Please design a disposable 2.0 ml lab sample tube, complete with a closure that can't be separated from it. We need 20,000,000 a year, as cheaply as possible.

Take the rim's top face as datum. The tip lies 39 to 40.6 mm below it. The body drops into an 11.0 mm rotor hole or a rack hole of up to 11.6 mm, and hangs from the hole's edge. Neighbouring holes are 13.5 mm apart.

Full, it must hold 2.0 ml below the shut closure. In the rotor the liquid presses on the bottom with 5 MPa, and 445 N pulls the tube down against the hole's edge. A gloved thumb opens it with at most 30 N and closes it with at most 50 N. It is frozen to -80 °C and sterilised empty at 121 °C. The contents must be visible, with quarter-millilitre marks, and a needle must be able to pierce the closure once.

Cheap, inseparable and 20 million a year point to one injection shot. Medical polypropylene stands 121 °C and folds in a thin web, so barrel, hinge and cap are one piece.

- **Barrel:** 10.8 mm under a 13.3 mm flange, 39.8 mm long. The wall is 0.74 mm, growing to about 1.0 mm at the foot, where hoop stress is 5 × 4.1 / 0.97 = 21 MPa. At 1.0 mm all the way up, it would not hold 2.0 ml.
- **Hinge:** 0.35 mm thick and 4.3 mm long, the half circle it forms when shut. Skin strain is 0.175 / 1.375 = 13%.
- **Seal:** a 9.15 mm bead on a hollow plug snaps past an 8.9 mm ridge and stays 0.14 mm tight on a conical seat.
- **Cap:** a tab opposite the hinge gives the thumb a 1.8 to 1 lever. The middle thins to 0.4 mm for the needle.

The cap is moulded flat beside the mouth, on one parting face. Flexed warm, it rests about 57° up. Thumb forces and spin strength are to be tested.

CAD program (FreeCAD, mm):

```python
"""Tube. The whole moulding with its hinge flexed, or flat as it leaves the mould."""

from math import acos, atan2, cos, hypot, pi, radians, sin, sqrt, tan
import FreeCAD as App
import Part
from FreeCAD import Vector

LENGTH = 39.8  # standard tube 2: 39 to 40.6 from rim to tip
COLLAR_D, COLLAR_TO = 10.8, 2.4  # standard tube 2: goes into the 11.0 hole of a rotor or rack
BARREL_D = 10.7
DRAFT, EDGE_DRAFT = 0.5, 2
CONE, TIP_D = 30, 1.4  # the bottom's slope, and the flat at its tip
SHOULDER_ROUND, BLEND, EDGE_ROUND = 0.3, 0.6, 0.15
FLANGE_D, FLANGE_T = 13.3, 1.4  # clears its neighbours at the standard pitch of 13.5
RIM_H = 0.2  # the barrel's wall stands above the flange, and the cap lands on it
FOOT_FROM, FOOT_DRAFT = 22, 1.5  # the bore narrows faster from this depth
FLOOR, FOOT_ROUND, WELL_R = 1.1, 2.5, 1.2  # the bottom's wall, its blend into the bore, and the round inside its tip
MOUTH_D, LEAD_D, LEAD_H = 10.1, 9.2, 0.6
RIDGE_D, BORE_D = 8.9, 9.2  # the bore clears the bead, which so bears on the seat alone
SEAT_D = 9.05  # at the depth of the shut bead's crest
SEAT_SLOPE = 15  # steeper than the friction angle, so it draws the cap onto the rim
STEP_ML, MARKS = 0.25, 8
TICK_H, TICK_PROUD, TICK_INNER, TICK_OUTER = 0.9, 0.05, 28, 58
PATCH_TOP, PATCH_H, PATCH_PROUD, PATCH_HALF = 2.6, 14.8, 0.02, 40
MARK_EDGE = 45  # slope of the ticks' and the patch's edges
WEB_T = 0.35
STRAP_W, WEB_W = 3.6, 4.8  # widths
TUBE_ARM_T, CAP_ARM_T = 1.3, 0.8
RAMP_FROM, WEB_FROM, RAMP_BLEND = 7.3, 9.0, 2  # the arms blend into the web without a notch
FLARE_FROM, FLARE_TO = 8.2, 9.2
LIFT = 57  # moulded flat; once flexed, the cap springs back to about this angle
CAP_T, GROOVE_H = 1.5, 0.4
BORDER_W, GROOVE_X = 0.6, 7.2  # the groove runs inside the border and ends at each side of the tab
GROOVE_W = 0.7  # leaves the full thickness over the rim, and from plug to tab
TAB_X, TAB_W, TAB_T, TAB_ROUND, BEVEL_X = 9.7, 3.4, 0.9, 1.2, 7.7
PLUG_D, PLUG_L, NOSE_D, ROOT_ROUND = 8.9, 3.6, 8.7, 0.5
SKIRT_T, SKIRT_L, LIP_D, PLATE_T = 0.6, 2.5, 8.1, 1.0  # the skirt's wall, where its bore flares and to what, and the plate inside it
BEAD_D, BEAD_AT = 9.15, 3.2  # snaps over the ridge 0.25 tight; shut, its shoulder stays 0.14 tight on the seat: the seal
BEAD_FROM, BEAD_BLEND = 2.8, 1.5
MEMBRANE_D = 3.0  # thinned for a needle
MEMBRANE_T, MEMBRANE_EDGE = 0.4, 45  # its thickness, and the slope of its edge
TAPER, FOOT_TAPER, SLOPE = (tan(radians(angle)) for angle in (DRAFT, FOOT_DRAFT, CONE))
NECK = RIM_H + FLANGE_T
RIDGE_AT, BORE_FROM = (BEAD_AT + (d - SEAT_D) / 2 / tan(radians(SEAT_SLOPE)) for d in (RIDGE_D, BORE_D))
APEX = LENGTH + TIP_D / 2 * SLOPE
WELL = APEX - FLOOR / cos(radians(CONE))
FOLD_R = (NECK + CAP_T) / 2  # outside of the shut web's loop
WEB_L = pi * (FOLD_R - WEB_T / 2)  # a whole half circle between the shut arms
BENT = WEB_L * LIFT / 180  # its middle, which stays bent at rest
HINGE_X = WEB_FROM + (WEB_L - BENT) / 2
PIVOT = Vector(-HINGE_X, 0, FOLD_R - NECK)
CAP_FLAT = App.Placement(Vector(-2 * WEB_FROM - WEB_L, 0, -NECK), App.Rotation())
CAP_RAISED = App.Placement(PIVOT, App.Rotation(Vector(0, 1, 0), LIFT)) * App.Placement(
    Vector(-HINGE_X, 0, -FOLD_R), App.Rotation())
ORIGIN, X_DIR, Z_DIR = Vector(0, 0, 0), Vector(1, 0, 0), Vector(0, 0, 1)


def barrel_r(depth):
    return BARREL_D / 2 - (depth - COLLAR_TO) * TAPER


def bore_r(depth):
    return BORE_D / 2 - (min(depth, FOOT_FROM) - BORE_FROM) * TAPER - max(depth - FOOT_FROM, 0) * FOOT_TAPER


def cone_edge(wall_r, taper, apex):
    """The (r, z) at which a cone with its apex at that depth meets the wall."""
    r = wall_r(apex) / (1 - taper * SLOPE)
    return r, r * SLOPE - apex


def level(ml, layer=0.01):
    """Depth at which the tube holds so much."""
    depth, held = WELL, 0
    while held < 1000 * ml:
        depth -= layer
        held += pi * min(bore_r(depth), (WELL - depth) / SLOPE) ** 2 * layer
    return depth


def arc(start, end, centre):
    """The shorter arc about that centre."""
    middle = ((start + end) * 0.5 - centre).normalize()
    return Part.Arc(start, centre + middle * start.distanceToPoint(centre), end).toShape()


def polyline(points, rounds):
    """Edges through (x, y) points, with the corners in rounds given their radius."""
    edges, start = [], Vector(*points[0])
    for before, point, after in zip(points, points[1:], points[2:]):
        corner = Vector(*point)
        end = corner
        if point in rounds:
            back = (Vector(*before) - corner).normalize()
            ahead = (Vector(*after) - corner).normalize()
            half = back.getAngle(ahead) / 2
            reach = rounds[point] / tan(half)
            centre = corner + (back + ahead).normalize() * (rounds[point] / sin(half))
            end = corner + back * reach
            corner = corner + ahead * reach
        edges.append(Part.LineSegment(start, end).toShape())
        if point in rounds:
            edges.append(arc(end, corner, centre))
        start = corner
    edges.append(Part.LineSegment(start, Vector(*points[-1])).toShape())
    return edges


def upright(edges):
    """Face within edges drawn in XY, stood up into XZ."""
    return Part.Face(Part.Wire(edges)).rotated(ORIGIN, X_DIR, 90)


def make_barrel():
    """Barrel, bottom and flange, about the middle of the mouth."""
    shoulder, foot, tip = cone_edge(barrel_r, TAPER, APEX), cone_edge(bore_r, FOOT_TAPER, WELL), (TIP_D / 2, -LENGTH)
    well = (WELL_R * sin(radians(CONE)), WELL_R * sin(radians(CONE)) * SLOPE - WELL)
    neck, edge = (COLLAR_D / 2, -NECK), (FLANGE_D / 2 - FLANGE_T * tan(radians(EDGE_DRAFT)), -RIM_H)
    collar = [(BARREL_D / 2, -COLLAR_TO), (COLLAR_D / 2, (COLLAR_D - BARREL_D) / 2 - COLLAR_TO), neck]
    flange = [(FLANGE_D / 2, -NECK), edge, (COLLAR_D / 2, -RIM_H), (BARREL_D / 2, 0)]
    lead, ridge, seat = (LEAD_D / 2, -LEAD_H), (RIDGE_D / 2, -RIDGE_AT), (BORE_D / 2, -BORE_FROM)
    bore = [(MOUTH_D / 2, 0), lead, ridge, seat, (bore_r(FOOT_FROM), -FOOT_FROM), foot]
    fields = [(PATCH_TOP, PATCH_H, PATCH_PROUD, 180 - PATCH_HALF, 180 + PATCH_HALF)]
    for n in range(1, MARKS + 1):
        bars = [(-TICK_INNER, TICK_INNER)] if n % 2 else [(-TICK_OUTER, -TICK_INNER), (TICK_INNER, TICK_OUTER)]
        fields += [(level(n * STEP_ML) - TICK_H / 2, TICK_H, TICK_PROUD, *bar) for bar in bars]
    rounds = {
        foot: FOOT_ROUND, shoulder: SHOULDER_ROUND,
        tip: BLEND, lead: BLEND, ridge: BLEND, seat: BLEND,
        neck: EDGE_ROUND, edge: EDGE_ROUND,
    }
    skin = polyline([(0, -LENGTH), tip, shoulder, *collar, *flange, *bore, well], rounds)
    centre = Vector(0, well[1] + WELL_R * cos(radians(CONE)))
    bottom = centre - Vector(0, WELL_R)
    hollow = arc(Vector(*well), bottom, centre)
    axis = Part.LineSegment(bottom, Vector(0, -LENGTH)).toShape()
    barrel = upright(skin + [hollow, axis]).revolve(ORIGIN, Z_DIR, 360)
    # Graduations and writing patch
    out = Vector(cos(radians(DRAFT)), -sin(radians(DRAFT)))
    up = Vector(sin(radians(DRAFT)), cos(radians(DRAFT)))
    marks = []
    for top, high, proud, start, end in fields:
        middle = Vector(barrel_r(top + high / 2), -top - high / 2)
        slant = proud / tan(radians(MARK_EDGE))
        inside, outside = middle - out * proud, middle + out * proud
        wide, narrow = up * (high / 2 + slant), up * (high / 2 - slant)
        points = [inside - wide, inside + wide, outside + narrow, outside - narrow]
        mark = upright(Part.makePolygon(points + points[:1]).Edges).rotated(ORIGIN, Z_DIR, start - 90)
        marks.append(mark.revolve(ORIGIN, Z_DIR, end - start))
    return barrel.multiFuse(marks).removeSplitter()


def make_arm(thick):
    """Half of the strap: it lies on z = 0, and runs along +x down to the web."""
    root = FLANGE_D / 2 - BORDER_W
    ramp = [(WEB_FROM, WEB_T), (RAMP_FROM, thick)]

    def outline(z):
        inset = z * tan(radians(EDGE_DRAFT))
        shift = inset * tan(atan2((WEB_W - STRAP_W) / 2, FLARE_TO - FLARE_FROM) / 2)
        strap, web = STRAP_W / 2 - inset, WEB_W / 2 - inset
        side = [(root, strap), (FLARE_FROM + shift, strap), (FLARE_TO + shift, web), (HINGE_X + 1, web)]
        points = [Vector(x, -y, z) for x, y in side] + [Vector(x, y, z) for x, y in side[::-1]]
        return Part.makePolygon(points + points[:1])

    arm = Part.makeLoft([outline(0), outline(CAP_T)], True, True)
    points = [(root, 0), (HINGE_X, 0), (HINGE_X, WEB_T), *ramp, (root, thick), (root, 0)]
    profile = upright(polyline(points, dict.fromkeys(ramp, RAMP_BLEND)))
    return arm.common(profile.translated(Vector(0, -WEB_W, 0)).extrude(Vector(0, 2 * WEB_W, 0)))


def make_cap():
    """Outer face on z = 0, plug up, thumb tab toward -x."""
    r, end = FLANGE_D / 2, CAP_T + PLUG_L
    turn = atan2(TAB_W / 2, -TAB_X) - acos(r / hypot(TAB_X, TAB_W / 2))
    waist = Vector(PLUG_D / 2 - BEAD_FROM * TAPER, CAP_T + BEAD_FROM)
    crest, nose = Vector(BEAD_D / 2, CAP_T + BEAD_AT), Vector(NOSE_D / 2, end)
    flare = (waist.x - SKIRT_T, CAP_T + SKIRT_L)
    floor = (flare[0] - (flare[1] - PLATE_T) * TAPER, PLATE_T)

    def flank(radius, x):
        """Side of the tab, from where it leaves a circle of that radius to that x."""
        return [(radius * cos(turn), radius * sin(turn)), (x, (radius - x * cos(turn)) / sin(turn))]

    def bow(start, radius, finish):
        """Arc round the hinge's side of the cap."""
        return Part.Arc(Vector(*start), Vector(radius, 0), Vector(*finish)).toShape()

    def outline(z):
        inset = z * tan(radians(EDGE_DRAFT))
        side = flank(r - inset, inset - TAB_X)
        points = side + [(x, -y) for x, y in side[::-1]]
        edges = polyline(points, dict.fromkeys(points[1:3], TAB_ROUND - inset))
        edges.append(bow(points[-1], r - inset, points[0]))
        return Part.Wire(edges).translated(Vector(0, 0, z))

    def groove_outline(z):
        spread = (z - CAP_T + GROOVE_H) * tan(radians(EDGE_DRAFT))
        outer, inner = r - BORDER_W + spread, r - BORDER_W - GROOVE_W - spread
        left = flank(outer, -GROOVE_X - spread) + flank(inner, -GROOVE_X - spread)[::-1]
        right = [(x, -y) for x, y in left[::-1]]
        rounds = dict.fromkeys(left[1:3] + right[1:3], GROOVE_W / 3 + spread)
        edges = polyline(left, rounds) + [bow(left[-1], inner, right[0])]
        edges += polyline(right, rounds) + [bow(right[-1], outer, left[0])]
        return Part.Wire(edges).translated(Vector(0, 0, z))

    # Plate, with a groove inside its border and a bevel under the tab
    cap = Part.makeLoft([outline(0), outline(CAP_T)], True, True)
    groove = Part.makeLoft([groove_outline(CAP_T - GROOVE_H), groove_outline(CAP_T)], True, True)
    bed = [e for e in groove.Edges if abs(e.CenterOfMass.z - CAP_T + GROOVE_H) < 1e-4]
    cap = cap.cut(groove.makeFillet(EDGE_ROUND, bed))
    points = [Vector(-TAB_X, -r, TAB_T), Vector(-BEVEL_X, -r, CAP_T), Vector(-TAB_X, -r, CAP_T)]
    cap = cap.cut(Part.Face(Part.makePolygon(points + points[:1])).extrude(Vector(0, 2 * r, 0)))
    # Plug, with its bead and a rounded nose
    below, above = (
        crest - Vector(crest.distanceToPoint(point) ** 2 / 2 / (crest.x - point.x), 0) for point in (waist, nose)
    )
    bead_r = crest.x - below.x
    along, out = Vector(-TAPER, 1).normalize(), Vector(1, TAPER).normalize()
    gap = BEAD_BLEND - (below - waist).dot(out)
    centre = below + out * gap - along * sqrt((bead_r + BEAD_BLEND) ** 2 - gap ** 2)
    blend_from = centre - out * BEAD_BLEND
    blend_to = below + (centre - below).normalize() * bead_r
    edges = Part.makePolygon([nose, Vector(0, end), Vector(0, CAP_T), Vector(PLUG_D / 2, CAP_T), blend_from]).Edges
    edges += [arc(blend_from, blend_to, centre), arc(blend_to, crest, below), arc(crest, nose, above)]
    cap = cap.fuse(upright(edges).revolve(ORIGIN, Z_DIR, 360)).removeSplitter()
    root = [
        e for e in cap.Edges
        if abs(e.CenterOfMass.z - CAP_T) < 1e-4
        and isinstance(e.Curve, Part.Circle)
        and abs(e.Curve.Radius - PLUG_D / 2) < 1e-4
    ]
    cap = cap.makeFillet(ROOT_ROUND, root)
    # Cored out to a springy skirt that flares with the bead
    points = [(0, PLATE_T), floor, flare, (LIP_D / 2, end), (0, end), (0, PLATE_T)]
    hollow = upright(polyline(points, {floor: BLEND, flare: BLEND}))
    cap = cap.cut(hollow.revolve(ORIGIN, Z_DIR, 360))
    # Membrane
    rim = (MEMBRANE_D / 2, MEMBRANE_T)
    rim_top = (MEMBRANE_D / 2 + (PLATE_T - MEMBRANE_T) * tan(radians(MEMBRANE_EDGE)), PLATE_T)
    points = [(0, MEMBRANE_T), rim, rim_top, (0, PLATE_T), (0, MEMBRANE_T)]
    cap = cap.cut(upright(polyline(points, {rim: BLEND})).revolve(ORIGIN, Z_DIR, 360))
    return cap.fuse(make_arm(CAP_ARM_T)).removeSplitter()


flat = False

arm = make_arm(TUBE_ARM_T).rotated(ORIGIN, Z_DIR, 180).translated(Vector(0, 0, -NECK))
tube = make_barrel().fuse(arm).removeSplitter()
web = min(tube.Faces, key=lambda face: face.CenterOfMass.x)
if flat:
    hinge = web.extrude(Vector(-BENT, 0, 0))
else:
    hinge = web.revolve(PIVOT, Vector(0, 1, 0), LIFT)
cap = make_cap().transformed((CAP_FLAT if flat else CAP_RAISED).toMatrix())

result = tube.fuse(hinge).fuse(cap).removeSplitter()
Part.show(result)
```
